A plastic cap closes the back of a robot joint that works in the rain. The joint between cap and housing is tilted 14.5° from square to the barrel's axis, so its outline is an ellipse.

- Housing rim: half axes 59.9 and 58 mm outside, 5 mm wide.
- Cap wall: same outline, but 0.5 mm further along +x, since the barrel crosses the gap at a slant; 2.5 mm thick.
- Gap with the cap screwed down: 2 mm, set by hard stops.
- Three dowels of 6.75 mm cross the gap at (26.9, ±44.6) and (−52.9, 0), from the ellipse's centre, x along its long axis. The screws run inside them, so water must not creep along them.
- Round each dowel a rib in the housing and a pillar in the cap give a flat land 10 mm across, level with the rim and the wall's edge.
- The cap comes off for service and goes back on with the same seal.
- Hand-tight screws only; the cap is thin.
- Required: 150 a year.

Thin plastic and small screws call for a seal that needs little force, so this is closed-cell foam. At 3 mm thick it is squeezed by a third in the 2 mm gap. The stops fix that, not the fitter's hand.

The ring's half axes are 59.6 and 57.7 mm, 0.3 mm inside the housing's rim. Its edge shows in the open gap, and at the end with the single eye it stands 0.2 mm past the cap's edge. It is about 3.7 mm wide, which covers the inner edge of the cap's 2.5 mm wall by 1.0 to 2.1 mm.

Three eyes, 10 mm across with 7 mm holes, grow out of the ring and surround the dowels. They seal round each screw and hold the ring in place while the cap goes on. The outline is flat, so it is laser-cut from sheet and needs no tool.

CAD program (CadQuery, mm):

```python
"""Large cap gasket. With an eye round each of the cap's dowels."""

import math
import cadquery as cq

r = 58  # barrel
slant = math.radians(14.5)  # the cap's seat: angle
cap_screws, dowel, pillar = 103, 7, 10  # circle, and the diameters of the hollow dowel and of the pillar round each
GASKET_T, GASKET_GAP = 3, 2  # foam, free and squeezed
SPACER_ANGLES = (60, 180, 300)


def polar(d, angles):
    return [(d / 2 * math.cos(math.radians(a)), d / 2 * math.sin(math.radians(a))) for a in angles]


stretch = 1 / math.cos(slant)
eyes = [(x * stretch + GASKET_GAP / 2 * math.tan(slant), y) for x, y in polar(cap_screws, SPACER_ANGLES)]

gasket = (
    cq.Workplane("XY")
    .ellipse((r - 0.3) * stretch, r - 0.3)
    .ellipse((r - 4) * stretch, r - 4)
    .extrude(GASKET_T)
    .union(cq.Workplane("XY").pushPoints(eyes).circle(pillar / 2).extrude(GASKET_T))
    .cut(cq.Workplane("XY").pushPoints(eyes).circle(dowel / 2).extrude(GASKET_T))
)

result = gasket
```
